Twelve stator teeth need a ring round them that closes their magnetic path and passes their torque, 9.54 N m at peak, to the motor's body. The ring is a 45 mm stack of sheets; design the sheet.

Seen from the axis, each tooth is 7 mm wide and ends in a shoulder at 41 mm. From there a dovetail runs out to 43 mm, 4 mm wide at the shoulder and 5 mm at its end. The ring slides over all twelve along the axis, and varnish later fills the joints.

Outside is an aluminium body, bored to 92 ±0.011 mm, with a wall of 3.5 mm at its thinnest. It may be heated to 170 °C for assembly and reaches 94 °C in service. A locating pin, 2.5 mm across, comes through it in line with one tooth, down to 45 mm from the axis. The field alternates at 250 Hz. Volume: 20,000 stacks a year.

The sheet is M400-50A, 0.5 mm thick, blanked in one stroke so that rim and dovetails stay true to each other.

The rim is 92.1 mm, +0.096/0, which gives 0.089 to 0.207 mm of interference in the body. Heating to 170 °C opens the bore by 0.32 mm, so the stack goes in freely. At 94 °C the aluminium has outgrown the steel by 0.078 mm. The last 0.011 mm still presses with about 0.6 MPa on 13,000 mm², good for some 50 N m at a friction of 0.15.

The opening has twelve flats, 41 mm from the axis. In its corners, midway between teeth, 3.6 mm of ring is left. Half a tooth's flux passes there, and half a tooth is 3.5 mm, so the ring is no tighter there than the teeth. The dovetail slots have 0.05 mm of play a side. A keyway 2.6 mm wide, with its floor at 45 mm, takes the pin.

The part in CadQuery (millimetres):

```python
"""Yoke lamination."""

import math
import cadquery as cq

SHRINK = 0.1
STATOR_D = 92
SHEET = 0.5
TEETH = 12
YOKE_X, DOVETAIL_H, DOVETAIL_NECK, DOVETAIL_W, DOVETAIL_PLAY = 41, 2, 4, 5, 0.05  # the yoke goes on warm and closes on the teeth
YOKE_KEYWAY_X = 45
YOKE_KEYWAY_W = 2.6


def tan(angle):
    return math.tan(math.radians(angle))


def around(points, count):
    """One sector's (x, y) points, repeated round the axis."""
    turns = [2 * math.pi * k / count for k in range(count)]
    return [
        (x * math.cos(a) - y * math.sin(a), x * math.sin(a) + y * math.cos(a))
        for a in turns
        for x, y in points
    ]


def mirrored(points):
    return [(x, -y) for x, y in points] + points[::-1]


def dovetail(play=0):
    return [(YOKE_X, DOVETAIL_NECK / 2 + play), (YOKE_X + DOVETAIL_H + play, DOVETAIL_W / 2 + play)]


YOKE_OUTLINE = around([*mirrored(dovetail(DOVETAIL_PLAY)), (YOKE_X, YOKE_X * tan(180 / TEETH))], TEETH)

keyway = cq.Workplane("XY", origin=(YOKE_KEYWAY_X, 0, 0)).box(
    YOKE_KEYWAY_W, YOKE_KEYWAY_W, SHEET, centered=(False, True, False)
)

lamination = (
    cq.Workplane("XY")
    .circle((STATOR_D + SHRINK) / 2)
    .polyline(YOKE_OUTLINE)
    .close()
    .extrude(SHEET)
    .cut(keyway)
)

result = lamination
```
